When a plug-in electricity meter is pushed home, something must stop its round base, 176 mm across, on each side. Datum: the meter's axis and the front face of the steel bridge behind it, which reaches 66 mm out. The base must stop 81 in front of that face. On each side an insulating block, 22 wide and centred 36.5 out, is screwed down on the bridge and can clamp a foot in a groove 2.7 deep. The bridge's metal ends at y = 29, and above y = 10 it reaches only 57 out. Live cable terminals stand out to 57, and their screws to 69, under the base's lower edge. On one side a live copper bar also runs outward past the stop, 31 to 35 in front of the bridge, with its near edge at y = 25.7. To all of these 8 mm of air must remain. A lineman leaning on the meter puts 150 N on each stop, which must be earthed through the bridge. At two per box, that makes 120,000 a year.

A bent wire reaches round the live terminals with little metal near them, and a CNC former makes it without a die. It is 3 mm spring steel, zinc plated.

Both feet lie flat on the bridge and hook under the block. The wire is 0.3 mm thicker than the groove is deep, so the block's screws clamp it on the steel, which holds and earths it.

The legs rise at 71 mm, outside the bridge, to 57 mm. Then they lean apart to about y ±40 and join in an arc of 90 mm radius, whose front lies at 81 mm. That gives the base a long bearing and stays 10 mm clear of the terminals and their screws. The legs stand in at y ±14.5 to pass the live bar, with 25.7 - 14.5 - 1.5 = 9.7 mm of air.

With the load spread along the arc I estimate 610 MPa, against 780 allowed. A tilted meter that bore only at one outer corner could approach 150 x 20 / 2.65 = 1,130 MPa, near yield, so that case must be tested.

The part in build123d (millimetres):

```python
"""Bail. The wire on which the meter's base rests."""

from math import radians, tan
from build123d import *

BAIL_D, BAIL_BEND, BAIL_ARC = 3, 6, 90
BAIL_H, BAIL_KNEE = 79.5, 57  # centre line; the meter's base rests on the wire's front, at 81
BAIL_FOOT = [(30.5, 15), (30.5, 24.5), (62, 24.5), (71, 14.5)]
BAIL_HALF = [(*p, BAIL_D / 2) for p in BAIL_FOOT] + [(*BAIL_FOOT[-1], BAIL_KNEE), (62, 58, BAIL_H)]
BAIL_PATH = BAIL_HALF + [(80, 0, BAIL_H)] + [(x, -y, z) for x, y, z in reversed(BAIL_HALF)]
LEG_RADII = [BAIL_BEND, 12, BAIL_BEND, BAIL_BEND, BAIL_BEND]
BAIL_RADII = LEG_RADII + [BAIL_ARC] + LEG_RADII[::-1]

corners = [Vector(p) for p in BAIL_PATH]
with BuildPart() as bail:
    with BuildLine() as path:
        start = corners[0]
        for before, corner, after, r in zip(corners, corners[1:], corners[2:], BAIL_RADII):
            way_in, way_out = (corner - before).normalized(), (after - corner).normalized()
            reach = r * tan(radians(way_in.get_angle(way_out) / 2))
            Line(start, corner - way_in * reach)
            start = TangentArc(corner - way_in * reach, corner + way_out * reach, tangent=way_in) @ 1
        Line(start, corners[-1])
    with BuildSketch(Plane(corners[0], z_dir=corners[1] - corners[0])):
        Circle(BAIL_D / 2)
    sweep(path=path.wire())

result = bail.part
```
